- Sits on a grinding spindle between the inner rings of two angular-contact bearings and keeps them 20 mm apart.
- Spindle: 60.02 mm in diameter here, turning at 1640 rev/min.
- Bearing rings: 60 mm bore with a 1 mm chamfer at its mouth; their flat side faces reach out to 80 mm diameter.
- The first bearing stands against a 72 mm spindle shoulder. A locknut behind the second one clamps both rings and this part.
- A separate ring, 20 mm long with a 98 mm bore, stands still round it and spaces the bearings' outer rings. The bearings' preload depends on the two lengths being equal.
- The spindle must grind faces true within 0.01 mm.
- Greased for life, behind a lip seal.
- 60 are needed each year.

This ring passes the locknut's clamp from one bearing to the other, so its end faces matter more than anything else. They are ground parallel, and to the same 20 mm as the outer ring. A longer or shorter spacer would change the preload, and a skewed one would tilt the bearing rings.

- **Outside:** 72 mm, the same as the spindle's shoulder, so both bearings are backed alike. It stays inside the rings' 80 mm faces and 13 mm clear of the standing ring.
- **Bore:** 60.04 mm slides over the spindle with 0.02 mm play. The ring can sit only 0.01 mm off centre, and 195 g x 0.01 mm = 2 g mm of unbalance is negligible.
- **Edges:** 0.5 mm chamfers, so that no burr holds the faces apart.
- **Material:** C45 tube, turned and then ground. Tube saves boring out the middle.

CAD program (build123d, mm):

```python
"""Inner spacer."""

from build123d import *

PLAY = 0.04
FRONT_BEARING = (60, 110, 22)
FRONT_BEARING_X = (52, 94)


def chamfered(points):
    """Each corner (u, v, -chamfer) becomes two."""
    for before, p, after in zip([points[-1], *points], points, [*points[1:], points[0]]):
        if len(p) == 3 and p[2] < 0:
            yield from (tuple(Vector(p[:2]) - (Vector(q[:2]) - Vector(p[:2])).normalized() * p[2])[:2] for q in (before, after))
        else:
            yield p


def outline(points):
    """A sketch through corners (u, v), (u, v, radius) or (u, v, -chamfer)."""
    with BuildSketch(mode=Mode.PRIVATE) as sketch:
        Polygon(*[p[:2] for p in chamfered(points)], align=None)
        for u, v, r in (p for p in points if len(p) == 3 and p[2] > 0):
            fillet(sketch.vertices().sort_by_distance((u, v, 0))[0], r)
    return sketch.sketch


def turned(profile, mode=Mode.ADD):
    """A profile of (radius, z) revolved about z."""
    add(revolve(outline(profile).face().moved(Plane.XZ.location), Axis.Z, mode=Mode.PRIVATE).solid(), mode=mode)


def stepped(start, steps, bore=0, mode=Mode.ADD, edge=0, root=0):
    """A shaft or bore along z from start, as (diameter, where that step ends); edge chamfers its outer corners, or a step's own third size does; root rounds its inner ones."""
    sizes, profile, z = [0, *[step[0] for step in steps], 0], [], start
    for before, (d, end, *own), after in zip(sizes, steps, sizes[2:]):
        size = own[0] if own else edge
        profile += [(d / 2, at, -size if d - other > 2 * size else root * (other - d > 4 * root)) for at, other in ((z, before), (end, after))]
        z = end
    mouth = -edge if bore else 0
    turned([(bore / 2, start, mouth), *profile, (bore / 2, z, mouth)], mode)


SPACER_L = FRONT_BEARING_X[1] - FRONT_BEARING_X[0] - FRONT_BEARING[2]
bore = FRONT_BEARING[0] + PLAY
d = 72
width = SPACER_L
edge = 0.5

with BuildPart() as piece:
    stepped(0, [(d, width)], bore, edge=edge)

result = piece.part
```
